The left side wall of a stair-climbing truck's chassis (300 a year, used outdoors) ties these parts together, measured from the drive shaft's axis, 76 mm above the floor, with y level toward the handle and u, v along and square to a line rising 8.5°: a rail's underside at v 63, a track guide 30 to 50 mm above the floor from y 80 to 585, then rising at 4° for another 98 mm, and a battery tray from y 255 to 637. It also locates a gearbox by a 56 mm spigot on the shaft's axis, lifted in from below, and M8 screws at u, v (112, 50) and (178, −5); 18 mm bars at y 340 and 650, 82 above the floor; a 17 mm idler axle at u 856.5 with 20 mm of tension travel, entering from behind; and a 17 mm guide axle at y 745, 87 above the floor, whose 22 mm middle is fed in sideways 16 mm low. A step edge can push the idler axle up with 785 N.

All these interfaces lie in one plane, so a flat laser-cut sheet takes them in a single cut, and the rail and guide welded along its edges stiffen it. I make it 2 mm thick.

The idler's slot is open to the rear. That leaves two arms, each 15.3 mm high. With the axle 20 mm out from the slot's end, 785 N gives 15.7 N m on 2 × 15.3² / 6 = 78 mm³, or 200 MPa. That calls for S355, since S235 would have almost nothing in hand.

The gearbox slot is 56.4 mm wide and open at the bottom, square to the rail. The guide axle gets a keyhole: a 23 mm hole passes its middle, and a 17.3 mm slot above takes its end once it is lifted. The bars' holes are 18.2 mm for welding.

Four windows with 8 mm corners save weight. They stay outside y 255 to 637, so the battery bay keeps closed walls.

The part in CadQuery (millimetres):

```python
"""Left plate."""

import math
import cadquery as cq

CLEAR = {3: 3.2, 4: 4.5, 5: 5.5, 6: 6.6, 8: 9, 10: 10.5}
AXLE_Z, SLOPE = 76, 8.5
HEEL_Y, GUIDE_AXLE = 585, (745, 87)
IDLER_U, TENSION_TRAVEL = 856.5, 20
SPACER_D = 22
AXLE_D = 17
KEYHOLE_D = 23
KEYHOLE_DROP = 16
RAIL_V = 75.5
RAIL_U = (-43, 790)
RAIL_H = 25
RAIL_UNDER = RAIL_V - RAIL_H / 2
PLATE_T = 2
FORK_R = 24
BRACKET_R = 47
GUIDE_Z = 30
CASE_R = 60
LID_SPIGOT = 56
MOUNTS = ((112, 50), (178, -5))
ROCKER_Y = (340, 650)
ROCKER_Z = 82
STUB_D = 18


def on_rail(u, v):
    """y and z of a place given along and above the line from the drive shaft to the idler."""
    c, s = math.cos(math.radians(SLOPE)), math.sin(math.radians(SLOPE))
    return u * c - v * s, u * s + v * c + AXLE_Z


def outline(*corners):
    """The plate inside corners (x, y) or (x, y, radius)."""
    body = cq.Workplane("XY").polyline([c[:2] for c in corners]).close().extrude(PLATE_T)
    for x, y, r in (c for c in corners if len(c) > 2):
        body = body.edges(cq.selectors.NearestToPointSelector((x, y, PLATE_T / 2))).fillet(r)
    return body


PLATE_WINDOW_R = 8
REAR_WINDOWS = (((722, 122), (765, 116), (792, 168), (784, 232), (722, 222)), ((676, 72), (716, 76), (706, 122), (660, 122)))
FRONT_WINDOW = tuple(on_rail(*at) for at in ((48, -20), (158, -36), (158, 28), (48, 38)))
MIDDLE_WINDOW = ((200, 60), (246, 60), (246, 160), (200, 153))


def make_side_plate(front, front_holes, windows):
    """Drawn in y and z: y from the drive shaft's axis, z from the floor. front: the corners from the rail's edge down to the guide."""
    slot_end, slot = IDLER_U - TENSION_TRAVEL / 2, AXLE_D + 0.3
    fork_u = IDLER_U + TENSION_TRAVEL / 2 + SPACER_D / 2 + 4
    under_roller = (GUIDE_AXLE[0] + 14, GUIDE_AXLE[1] - AXLE_Z + GUIDE_Z + 1)
    keyhole = (GUIDE_AXLE[0], GUIDE_AXLE[1] - KEYHOLE_DROP)
    plate = outline(
        *front,
        (HEEL_Y, GUIDE_Z),
        (*under_roller, 30),
        (*on_rail(IDLER_U - 14, -FORK_R), 20),
        (*on_rail(fork_u, -FORK_R), 5),
        (*on_rail(fork_u, FORK_R), 5),
        (*on_rail(IDLER_U - 14, FORK_R), 20),
        on_rail(RAIL_U[1], RAIL_UNDER),
    )
    plate = (
        plate
        .pushPoints([on_rail(slot_end + 25, 0)]).slot2D(50 + slot, slot, SLOPE).cutThruAll()
        .pushPoints([(keyhole[0], keyhole[1] + KEYHOLE_DROP / 2)]).slot2D(KEYHOLE_DROP + slot, slot, 90).cutThruAll()
        .pushPoints([keyhole]).circle(KEYHOLE_D / 2).cutThruAll()
        .pushPoints([(y, ROCKER_Z) for y in ROCKER_Y]).circle((STUB_D + 0.2) / 2).cutThruAll()
    )
    for at, d in front_holes:
        plate = plate.pushPoints([at]).circle(d / 2).cutThruAll()
    for window in windows:
        plate = plate.cut(outline(*((*at, PLATE_WINDOW_R) for at in window)))
    return plate


def spigot_slot(d):
    """The gearbox is lifted into this slot, square to the rails."""
    width = d + 0.4
    return (
        cq.Workplane("XY")
        .pushPoints([on_rail(0, -CASE_R)])
        .slot2D(2 * CASE_R + width, width, SLOPE + 90)
        .extrude(PLATE_T)
    )


front = (on_rail(-30, RAIL_UNDER), (*on_rail(-BRACKET_R - 3, 20), 30), (*on_rail(-BRACKET_R - 3, -BRACKET_R + 8), 14), (30, GUIDE_Z))
plate = make_side_plate(front, [(on_rail(*at), CLEAR[8]) for at in MOUNTS], (*REAR_WINDOWS, MIDDLE_WINDOW, FRONT_WINDOW))

result = plate.cut(spigot_slot(LID_SPIGOT))
```
